Two of these close the flat sides of a robot's forked forearm, one over a belt drive and one over cables, so 600 are needed a year. Taking the wrist axis as the datum, the milled rim is a round end of 55 mm radius that runs into a straight part 94 mm wide and stops 192 mm toward the elbow, with M4 threads at (−48, 0), (90, ±40) and (184, ±40) mm. The belt drive stands 9.5 mm proud of the rim, 40 mm across at the axis and 22 mm across at 127 mm, and the cables stay lower; a seal 0.5 mm thick lies under the cover, which must keep out coolant mist and take knocks.

The belt drive is the taller of the two contents, so it sets the inside height. The outline and screws are symmetrical about the long centre line, so one pattern serves both sides.

A 5 mm plate covers the rim, and a stepped keyhole ridge rises from it to 16 mm over the pulleys. The ridge is hollowed to leave 4 mm on top, which gives 12 mm inside. With the 0.5 mm seal, the drive has 3 mm of air. Toward the elbow the ridge slopes down to the plate, since nothing stands up there.

It is sand cast in A356: the deep step would need a forming die in sheet. The hollow's sides lean 28°, so the sand leaves it freely. The rim has 2.5 mm of stock and is faced flat for the seal. Counterbores 8 mm wide leave 4 mm under each M4 head.

The model, in build123d:

```python
"""Forearm cover. The wrist axis stands at x = -422, y = 0, the elbow lies toward +x, and the milled face is z = 0 with the outside up."""

import functools
import math
from typing import NamedTuple
from build123d import *

FOREARM = 422
STOCK = 2.5  # machining stock on castings
PRINT = 25  # length of a core print
LEAD_IN = 0.5
PITCH = {3: 0.5, 4: 0.7, 5: 0.8, 6: 1.0, 8: 1.25, 10: 1.5, 12: 1.75}
CLEAR = {3: 3.4, 4: 4.5, 5: 5.5, 6: 6.6, 8: 9, 10: 11}
COUNTERBORE = {3: 6.5, 4: 8, 5: 10, 6: 11}
DRILL_POINT = 140
FOOT = 248
COVER_WALL, COVER_SEAT = 4, 4
FORK_HALF = 47
FORK_R = 55
FORE_COVER_END, FORE_COVER_T = -230, 5
FORE_SCREWS = [(-FOREARM - 48, 0), (-332, 40), (-332, -40), (-238, 40), (-238, -40)]
RIDGE = [(41, 33, 9.5), (35, 26, 16)]  # radius, half width, height of each step
RIDGE_RAMP = (-275, -243)


class Holes(NamedTuple):
    """Holes that run along each place's -z. kind: drill, flat, tap or ream; sink: a counterbore above the place (diameter, height)."""
    places: list
    d: float
    depth: float
    kind: str = "drill"
    sink: tuple = ()

    @property
    def drill(self):
        return {"tap": round(self.d - PITCH.get(self.d, 0) + 0.01, 1), "ream": round(self.d - 0.2, 1)}.get(self.kind, self.d)

    @property
    def drill_depth(self):
        return self.depth + {"tap": 2 * PITCH.get(self.d, 0), "ream": 1}.get(self.kind, 0)

    @property
    def point(self):
        return 0 if self.kind == "flat" else self.drill / 2 / math.tan(math.radians(DRILL_POINT / 2))


class Bore(NamedTuple):
    """A stepped bore along its place's -z: (diameter, depth) of each step. cored: the hole as cast."""
    place: Location
    steps: list
    cored: float

    def lead_in(self, k):
        d, depth = self.steps[k]
        above = self.steps[k - 1] if k else (math.inf, 0)
        return LEAD_IN * (depth - above[1] >= 3 and above[0] - d >= 3)


def clearance(places, size, depth, sink=0):
    return Holes(places, CLEAR[size], depth + 1, sink=(COUNTERBORE[size], sink) if sink else ())


def profile(points):
    """A half section (r, z) for a revolve about Z."""
    points = [p for k, p in enumerate(points) if math.dist(p, points[k - 1]) > 1e-6]
    with BuildSketch(Plane.XZ) as half:
        with BuildLine():
            Polyline(points, close=True)
        make_face()
    return half.sketch


def revolved(points):
    with BuildPart() as solid:
        revolve(profile(points), Axis.Z)
    return solid.part


def between(x, y, z, mode=Mode.ADD):
    """Feature: a block between limits."""
    with Locations([tuple(sum(span) / 2 for span in (x, y, z))]):
        Box(*(abs(span[1] - span[0]) for span in (x, y, z)), mode=mode)


def cut(*features):
    """Feature: holes and bores."""
    for feature in features:
        if isinstance(feature, Bore):
            points, top, places = [(0, 0)], 0, [feature.place]
            for k, (d, depth) in enumerate(feature.steps):
                lead = feature.lead_in(k)
                points += [(d / 2 + lead, -top), (d / 2, -top - lead), (d / 2, -depth)]
                top = depth
            points.append((0, -top))
        else:
            r, core, places = feature.d / 2, feature.drill / 2, feature.places
            sink, height = feature.sink or (feature.d, 1)
            points = [(0, height), (sink / 2, height), (sink / 2, 0), (r, 0), (r, -feature.depth), (core, -feature.depth), (core, -feature.drill_depth), (0, -feature.drill_depth - feature.point)]
        tool = revolved(points)
        with Locations(places):
            add(tool, mode=Mode.SUBTRACT)


def keyhole(radius, half, end, corner, blend=20):
    """A round end about the wrist axis with a straight run toward the elbow."""
    with BuildSketch() as shape:
        with Locations((-FOREARM, 0)):
            Circle(radius)
        with Locations(((end - FOREARM) / 2, 0)):
            Rectangle(end + FOREARM, 2 * half)
        fillet([v for v in shape.vertices() if v.X < -FOREARM + radius and abs(v.Y) > 1], blend)
        fillet(shape.vertices().group_by(Axis.X)[-1], corner)
    return shape.sketch


FORE_COVER_HOLES = clearance([Pos(x, z, COVER_SEAT) for x, z in FORE_SCREWS], 4, COVER_SEAT, 6)


@functools.cache
def forearm_cover_skin():
    """With stock on its rim, which is faced to z = 0."""
    with BuildPart() as ridge:
        for (radius, half, top), taper in zip(RIDGE, (30, 36)):
            foot = FORE_COVER_T - 0.5 if top < RIDGE[-1][2] else RIDGE[0][2] - 0.5
            with BuildPart() as step:
                extrude(Pos(0, 0, foot) * keyhole(radius, half, FORE_COVER_END + 20, 12, 10), top - foot, taper=taper)
                fillet(step.faces().sort_by(Axis.Z)[-1].edges(), 4)
        with BuildSketch(Plane.XZ):
            Polygon((RIDGE_RAMP[0], RIDGE[-1][2] + 0.2), (RIDGE_RAMP[1] + 3, FORE_COVER_T - 1), (0, FORE_COVER_T - 1), (0, 30), (RIDGE_RAMP[0], 30), align=None)
        extrude(amount=FORK_R, both=True, mode=Mode.SUBTRACT)
    with BuildPart() as cover:
        extrude(Pos(0, 0, -STOCK) * keyhole(FORK_R, FORK_HALF, FORE_COVER_END, 8), FORE_COVER_T + STOCK, taper=2)
        fillet(cover.faces().sort_by(Axis.Z)[-1].edges(), 1.5)
        add(ridge.part)
    return cover.part


@functools.cache
def forearm_cover_room():
    mouth = Pos(0, 0, -STOCK) * keyhole(34.5, 27.5, RIDGE_RAMP[0] + 8, 12, 10)
    with BuildPart() as room:
        extrude(mouth, RIDGE[-1][2] - COVER_WALL + STOCK, taper=28)
        extrude(mouth, -PRINT)
    return room.part


with BuildPart() as cover:
    add(forearm_cover_skin())
    add(forearm_cover_room(), mode=Mode.SUBTRACT)
    between((-500, 0), (-FOOT, FOOT), (-10, 0), Mode.SUBTRACT)
    cut(FORE_COVER_HOLES)

result = cover.part
```
